- One wall of a racing drone's camera cage. Two stand 22.2 mm apart; 200 a year, preferably one spare for both sides.
- Datum: craft centre at motor-foot level; places are (y aft, z up) in mm.
- Hub lugs: M3 bolts from outside at (±26.9, 1.7), above lips for a foot of radius 3.6.
- Spacers between the walls: M3 at (-28.4, 37.4) and (22.4, 30.2).
- Roof: 2.4 thick, sloping 8° down aft through (-2.2, 34.6). Its tabs, 7, 5.6 and 7 long, lie at -15, 1.7 and 15 along it.
- Antenna plate: tab 6.6 x 2.4 at (32.4, 27.8), its long side 30° from vertical, top leaning forward.
- Camera: M2 pivot at (-26.9, 25). A second screw and a 2 mm peg, 62° apart, swing at radius 6.4 through 50°. The lens rim swings at radius 9.0 and must stay inside the wall's outline.
- Board screws beneath the walls reach z 17. A payload strap 20 wide passes under the roof.
- Load: 50 N at the front spacer.

All these interfaces lie in one plane, so the wall is a flat plate, sintered in PA12 lying down with the layers along its legs. Every opening goes straight through, and one print serves left and right.

It is 3 mm thick, the length of the heat-set nuts that line the 4 mm foot holes. The outer edges are rounded by 1 mm.

The front leg rakes forward, and its edge passes 9.6 mm from the pivot, which keeps the 9.0 mm lens swing inside. The rail's underside is at z 19.4, 2.4 mm above the boards' screws. Under the roof, a slot 3 mm wide and 34 mm long takes the payload's strap.

The arc slot is 2.4 mm wide and spans 108°. The screw meets its front end when the camera is level, and the peg meets its rear end at 50°. Tab slots have 0.2 mm of play a side, so that a wall's three roof tabs enter together.

CAD program (CadQuery, mm):

```python
"""Side plate. One wall of the cage: raked front leg, slotted rail, slim rear leg and a boss that takes the antenna plate."""

import math
import cadquery as cq

M3_HOLE = 3.2
M2_HOLE = 2.2
HOLE_EDGE = 0.3  # lead-in of holes and slots
SIDE_T, SIDE_EDGE_R = 3, 1
FOOT_Y, FOOT_Z, FOOT_R = 26.9, 1.7, 3.6
BROW, BROW_R = (-41.7, 43.4), 5
SADDLE, SADDLE_R = (29.5, 32.7), 15
BOSS, BOSS_R = (37.3, 30), 3.1
REAR_EDGE = (33, 16)  # a point on the sweep from the boss to the rear foot
RAIL_Z = 19.4
ARCH_R = (6, 2)  # front, rear
STANDOFFS = [(-28.4, 37.4), (22.4, 30.2)]
STRAP_SLOT, STRAP_SLOT_W = [(-16.7, 30.4), (14, 26.1)], 3
PIVOT = (-26.9, 25)
TILT_SLOT_R, TILT_SLOT_W, TILT_SLOT_SPAN = 6.4, 2.4, 108
PLATE_T = 2.4
TAB_PLAY, TAB_R = 0.2, 0.6
TOP_AT = (-2.2, 34.6)
TOP_SLOPE = 8
TOP_TABS = [(-15, 7), (1.7, 5.6), (15, 7)]  # place along the plate, length
AERIAL_AT, AERIAL_RISE = (32.4, 27.8), 30
AERIAL_TAB = 6.6
FOOT_NUT = 4


def polar(radius, angle, about=(0, 0)):
    return about[0] + radius * math.cos(math.radians(angle)), about[1] + radius * math.sin(math.radians(angle))


front, rear = (-FOOT_Y, FOOT_Z), (FOOT_Y, FOOT_Z)
to_brow = cq.Vector(*BROW) - cq.Vector(*front)
rake = math.degrees(math.atan2(to_brow.y, to_brow.x) + math.acos(FOOT_R / to_brow.Length))
to_saddle = cq.Vector(*SADDLE) - cq.Vector(*BOSS)
crest = math.degrees(math.atan2(to_saddle.y, to_saddle.x) - math.acos(BOSS_R / to_saddle.Length))
arch = [(-FOOT_Y + FOOT_R, RAIL_Z), (FOOT_Y - FOOT_R, RAIL_Z)]

side = (
    cq.Workplane("YZ", origin=(-SIDE_T / 2, 0, 0))
    .moveTo(*polar(FOOT_R, rake, front))
    .lineTo(*BROW)
    .lineTo(*SADDLE)
    .lineTo(*polar(BOSS_R, crest, BOSS))
    .threePointArc(polar(BOSS_R, AERIAL_RISE, BOSS), polar(BOSS_R, -AERIAL_RISE, BOSS))
    .spline(
        [REAR_EDGE, polar(FOOT_R, 0, rear)],
        tangents=[polar(1, -AERIAL_RISE - 90), (0, -1)],
        includeCurrent=True,
    )
    .threePointArc(polar(FOOT_R, -90, rear), polar(FOOT_R, 180, rear))
    .lineTo(*arch[1])
    .lineTo(*arch[0])
    .lineTo(*polar(FOOT_R, 0, front))
    .threePointArc(polar(FOOT_R, (rake - 360) / 2, front), polar(FOOT_R, rake, front))
    .close()
    .extrude(SIDE_T)
)
for place, radius in ((BROW, BROW_R), (SADDLE, SADDLE_R), *zip(arch, ARCH_R)):
    side = side.edges(cq.selectors.NearestToPointSelector((0, *place))).fillet(radius)
side = side.faces("|X").edges().fillet(SIDE_EDGE_R)

tabs = cq.Sketch()
for place, length in TOP_TABS:
    tabs.push([polar(place, -TOP_SLOPE, TOP_AT)])
    tabs.rect(length + 2 * TAB_PLAY, PLATE_T + 2 * TAB_PLAY, angle=-TOP_SLOPE).reset()
tabs.push([AERIAL_AT]).rect(PLATE_T + 2 * TAB_PLAY, AERIAL_TAB + 2 * TAB_PLAY, angle=AERIAL_RISE).reset()
tabs.vertices().fillet(TAB_R + TAB_PLAY).reset()

(y0, z0), (y1, z1) = STRAP_SLOT
through = cq.Workplane("YZ", origin=(-SIDE_T, 0, 0))
side = (
    side.cut(
        through.pushPoints([((y0 + y1) / 2, (z0 + z1) / 2)])
        .slot2D(
            math.hypot(y1 - y0, z1 - z0) + STRAP_SLOT_W,
            STRAP_SLOT_W,
            math.degrees(math.atan2(z1 - z0, y1 - y0)),
        )
        .extrude(2 * SIDE_T)
    )
    .cut(through.placeSketch(tabs).extrude(2 * SIDE_T))
    .cut(through.pushPoints(STANDOFFS).circle(M3_HOLE / 2).extrude(2 * SIDE_T))
)
rims = [edge for face in side.faces("|X").vals() for wire in face.innerWires() for edge in wire.Edges()]
side = side.newObject(rims).chamfer(HOLE_EDGE)

inner, outer = TILT_SLOT_R - TILT_SLOT_W / 2, TILT_SLOT_R + TILT_SLOT_W / 2
tilt_slot = (
    through.moveTo(*polar(outer, 0, PIVOT))
    .threePointArc(polar(outer, TILT_SLOT_SPAN / 2, PIVOT), polar(outer, TILT_SLOT_SPAN, PIVOT))
    .tangentArcPoint(polar(inner, TILT_SLOT_SPAN, PIVOT), relative=False)
    .threePointArc(polar(inner, TILT_SLOT_SPAN / 2, PIVOT), polar(inner, 0, PIVOT))
    .tangentArcPoint(polar(outer, 0, PIVOT), relative=False)
    .close()
    .extrude(2 * SIDE_T)
)
side = (
    side.cut(through.pushPoints([front, rear]).circle(FOOT_NUT / 2).extrude(2 * SIDE_T))  # the heat-set nuts line these holes
    .cut(through.pushPoints([PIVOT]).circle(M2_HOLE / 2).extrude(2 * SIDE_T))
    .cut(tilt_slot)
)

result = side
```
